Near the output of a servo, one wheel must run in the thin gap above a larger one. Taking the larger wheel's top as zero, a bush face closes the gap at 2.5 mm, and the larger wheel's 6.4 mm shaft rises through it 10.8 mm from this wheel's axis. The driver is a hardened pinion of 12 teeth, module 0.4 and shift +0.4, at 9.6 mm centres, for a reduction of 3 to 1. At stall the wheel carries 0.46 N·m into a pinion of 10 teeth, module 0.5 and shift +0.5, whose end is turned down to 5.4 mm for it. It turns at about 360 rpm. Plan for 20,000 a year.

The ratio gives 36 teeth of module 0.4. A shift of -0.4 balances the driver's and brings the wheel down to 14.88 mm over the tips. It then passes the shaft with 10.8 - 3.2 - 7.44 = 0.16 mm; unshifted teeth would touch it.

At 2 mm thick, the disc leaves 0.5 mm of the gap's height for clearance above and below. The tooth force is 460 / 6.77 = 68 N on small flanks, so I use 16MnCr5 and case-harden it.

A plain disc is turned from bar, its hole broached, and the teeth then hobbed on that hole so that both run true. The hole follows the pinion's 10 turned-down teeth and so carries the torque by shape. It should be 0.015 mm tight, but as drawn only its corners are: the straight edges across the round tooth tips leave 5.32 mm for the 5.4 mm end, 0.08 mm tight, which can crack the hardened disc. Before the broach is made, these edges must become arcs of 5.385 mm diameter at the tips and 4.235 mm at the roots, with flanks that follow the pinion's involutes. Each tooth is thinned by 0.02 mm for running play.

The part in CadQuery (millimetres):

```python
"""Third wheel. Its underside is at z = 0, which lies 0.35 mm above the larger wheel's top."""

import math
import cadquery as cq

shift, pressure_angle = 0.4, 20
metal_thinning = 0.02
# module, count, shift, thinning, topping
third_wheel_teeth = (0.4, 36, -shift, metal_thinning, 0)
third_pinion_teeth = (0.5, 10, 0.5, metal_thinning, 0.03)


def tip_d(teeth):
    module, count, x, _, topping = teeth
    return round(module * (count + 2 + 2 * x) - 2 * topping, 2)


def root_d(teeth):
    module, count, x, _, _ = teeth
    return round(module * (count - 2.5 + 2 * x), 2)


hub_press = 0.015
third_wheel_t = 2
third_spigot_d = 5.4


def polar(r, angle):
    return r * math.cos(angle), r * math.sin(angle)


def flank(teeth, outer_d=None, steps=4):
    """Radius and half the tooth's angle, up one involute flank."""
    module, count, x, thinning, _ = teeth
    alpha = math.radians(pressure_angle)
    base = module * count / 2 * math.cos(alpha)
    half = (math.pi / 2 + 2 * x * math.tan(alpha) - thinning / module) / count + math.tan(alpha) - alpha
    rolls = [math.sqrt(max((d / 2 / base) ** 2 - 1, 0)) for d in (root_d(teeth), outer_d or tip_d(teeth))]
    rolls = [rolls[0] + (rolls[1] - rolls[0]) * k / steps for k in range(steps + 1)]
    return [(base * math.hypot(1, t), half - t + math.atan(t)) for t in rolls]


def gear_outline(teeth):
    """A spur gear with a tooth on +x."""
    count = teeth[1]
    side, root, pitch = flank(teeth), root_d(teeth) / 2, 2 * math.pi / count
    (foot, foot_half), (tip, _) = side[0], side[-1]
    outline = cq.Workplane("XY").moveTo(*polar(root, -foot_half))
    for at in (k * pitch for k in range(count)):
        rising = [polar(r, at - half) for r, half in side]
        falling = [polar(r, at + half) for r, half in reversed(side)]
        outline = (
            outline.lineTo(*rising[0])
            .spline(rising[1:], includeCurrent=True)
            .threePointArc(polar(tip, at), falling[0])
            .spline(falling[1:], includeCurrent=True)
            .lineTo(*polar(root, at + foot_half))
            .threePointArc(polar(root, at + pitch / 2), polar(root, at + pitch - foot_half))
        )
    return outline.close()


def hub_hole(teeth, spigot_d, press=hub_press):
    """Corners of the toothed hole that grips a pinion's spigot."""
    count = teeth[1]
    side = flank(teeth, spigot_d, steps=2)
    side = [(root_d(teeth) / 2, side[0][1]), *side[1:]]
    tooth = [(r, -half) for r, half in side] + side[::-1]
    return [polar(r - press / 2, 2 * math.pi * k / count + half) for k in range(count) for r, half in tooth]


result = (
    gear_outline(third_wheel_teeth)
    .polyline(hub_hole(third_pinion_teeth, third_spigot_d))
    .close()
    .extrude(third_wheel_t)
)
```
